At the free end of a throttle shaft, a push-on clip holds a wave washer against a ball bearing. This ring goes between clip and washer. Distances run outward from the bearing's face.

- Shaft: 7.99 mm across; its full diameter ends at 2.9 mm.
- Wave washer: 8.2 x 10.6 mm, pressed to 0.7 mm high, pushing with 23 N.
- Clip: 1.05 mm high, must grip on the full diameter. Its flat side is a ring from 9.8 to 13 mm across.
- Bearing: inner ring 10.6 mm outside, outer ring 11 mm inside. Only the inner ring turns with the shaft, and nothing that turns may rub on the outer.
- Damp air, -40 to 140 °C.
- 200,000 a year.

The clip alone would support only the outer part of the washer, since its flat side starts at 9.8 mm. The ring therefore covers the washer's whole face: 8.2 mm inside, which clears the shaft by 0.1 mm all round, and 10.6 mm outside. Even pushed fully to one side it stays within the outer ring's 11 mm.

Thickness is bounded by the clip's grip: 2.9 - 0.7 - 1.05 = 1.15 mm at most. Sheet of 0.91 mm leaves 0.24 mm in hand.

Stainless 304 needs no plating in damp air. The ring is pierced and blanked in two stations, then tumbled, so that no burr holds the washer off its face.

The model, in CadQuery:

```python
"""Spacer."""

import cadquery as cq

PASSAGE_D = 8.2
RING_DS = (8, 10.6, 11)
SPACER_T = 0.91

result = (
    cq.Workplane("XY")
    .circle(RING_DS[1] / 2)
    .circle(PASSAGE_D / 2)
    .extrude(SPACER_T)
)
```
